- Carries the drive of a robot's last axis across the wrist, from a belt pulley to a mitre gear.
- Datum: the point where the wrist's axes meet; distances run outward along the shaft.
- Mitre gear: 6 mm bore, from about 6 to 16, M3 set screw at 12.5.
- Two ball bearings: 6 mm bore, from 16 to 21 and from 29 to 34.
- Spacer: 34 to 37.
- Pulley: 6 mm bore, 37 to 44, M3 set screw at 40.5.
- 6,000 rpm; about 0.24 N m at peak, in both directions.
- The shaft is pushed through both bearings by hand, with the gear already fitted.
- Greased at the gear end.
- 1,200 a year.

Everything on this shaft has a 6 mm bore, so I keep it plain, without shoulders: the gear's hub and the spacer locate the bearings. It is 38 mm long, from 6 mm out, level with the gear's inner face, to 44 mm, flush with the pulley.

Strength is no issue. At 0.24 N m the shaft, taken as 5.5 mm at its flats, sees 16 × 240/(π × 5.5³) = 7.3 MPa in torsion. Bending is the larger load. The belt drives with 240/9.55 = 25 N at the pulley's pitch radius; with its tension I take 50 N, 9 mm beyond the middle of the outer bearing, which makes 450 N mm. The gear's teeth push with about 37 N, 12 mm from the middle of the inner bearing, which is no more. That gives 32 × 450/(π × 5.5³) = 28 MPa, and 303 yields at about 200 MPa, so this free-cutting stainless will do, and it needs no coating that would spoil the fit. The diameter is 5.99 mm, which lets it slide into the bearings by hand without play that matters.

Each end has a flat 0.5 mm deep, from 6 to 15 mm and from 38 to 44. The set screws bear on these and cannot slip when the drive reverses, and any burr they raise stays below the round, so gear and pulley still come off.

The part in build123d (millimetres):

```python
"""Cross shaft."""

from collections import namedtuple
from build123d import *

FLAT = Plane.XY.location
SIDE = Plane.XZ.location
LEAD_IN = 0.5
PUSH = 0.01  # what a shaft is under the bearing that is pushed onto it, g6
Motor = namedtuple("Motor", "size corner flange pilot pcd screw length brake cap rotor shaft reach plate belt")
MOTOR_150 = Motor(size=40, corner=26, flange=5, pilot=30, pcd=46, screw=3, length=108, brake=22, cap=34, rotor=18, shaft=8, reach=19, plate=3, belt=13)
MOTOR_50 = MOTOR_150._replace(length=79, reach=12.5, belt=8.5)
MITRE_BACK = 16
KEY = 5
FOREARM_SEAT = 32
CARTRIDGE_END = 33
SHAFT_BEARING = (6, 13, 5)
SHAFT_BEARING_FLANGE = (15, 1)


def turned(face, profile, mode=Mode.ADD):
    """A profile of (radius, height) points, or an outline, revolved about the face's axis."""
    outline = profile if isinstance(profile, Wire) else Wire.make_polygon(profile)
    revolve(face * SIDE * Face(outline), face.z_axis, mode=mode)


def stepped(outside, inside=()):
    """A turned profile from (diameter, from, to) steps that rise along z; the ends that stand proud are chamfered."""
    def flank(steps, way):
        points = []
        for k, (d, z0, z1) in enumerate(steps):
            lead = [min(LEAD_IN, way * (d - steps[n][0]) / 4) if 0 <= n < len(steps) else LEAD_IN for n in (k - 1, k + 1)]
            points += [(d / 2 - way * lead[0], z0), (d / 2, z0 + lead[0])] if lead[0] > 0 else [(d / 2, z0)]
            points += [(d / 2, z1 - lead[1]), (d / 2 - way * lead[1], z1)] if lead[1] > 0 else [(d / 2, z1)]
        return points

    return flank(outside, 1), flank(inside, -1) or [(0, outside[0][1]), (0, outside[-1][2])]


def lathed(profile):
    outside, inside = profile
    turned(FLAT, outside + inside[::-1])


SHAFT_ENDS, COLLAR_ENDS = (6, FOREARM_SEAT + MOTOR_50.belt + 3.5), (CARTRIDGE_END + SHAFT_BEARING_FLANGE[1], FOREARM_SEAT + MOTOR_50.belt - 3.5)
CROSS_SHAFT = stepped([(SHAFT_BEARING[0] - PUSH, *SHAFT_ENDS)])
SHAFT_FLATS = [(SHAFT_ENDS[0], MITRE_BACK - 1), (COLLAR_ENDS[1] + 1, SHAFT_ENDS[1])]


def screw_seat(shaft):
    """From a shaft's axis to its key's back (14 mm shafts) or to its flat."""
    return shaft / 2 + 2 if shaft >= 14 else shaft / 2 - 0.5


def drive_face(face, shaft, z0, z1):
    seat = screw_seat(shaft)
    with Locations(face * Pos(seat, 0, (z0 + z1) / 2)):
        if seat > shaft / 2:
            Box(KEY, KEY, abs(z1 - z0), align=(Align.MAX, Align.CENTER, Align.CENTER))
        else:
            Box(shaft, shaft, abs(z1 - z0), align=(Align.MIN, Align.CENTER, Align.CENTER), mode=Mode.SUBTRACT)


with BuildPart() as shaft:
    lathed(CROSS_SHAFT)
    for ends in SHAFT_FLATS:
        drive_face(FLAT, SHAFT_BEARING[0], *ends)

result = shaft.part
```
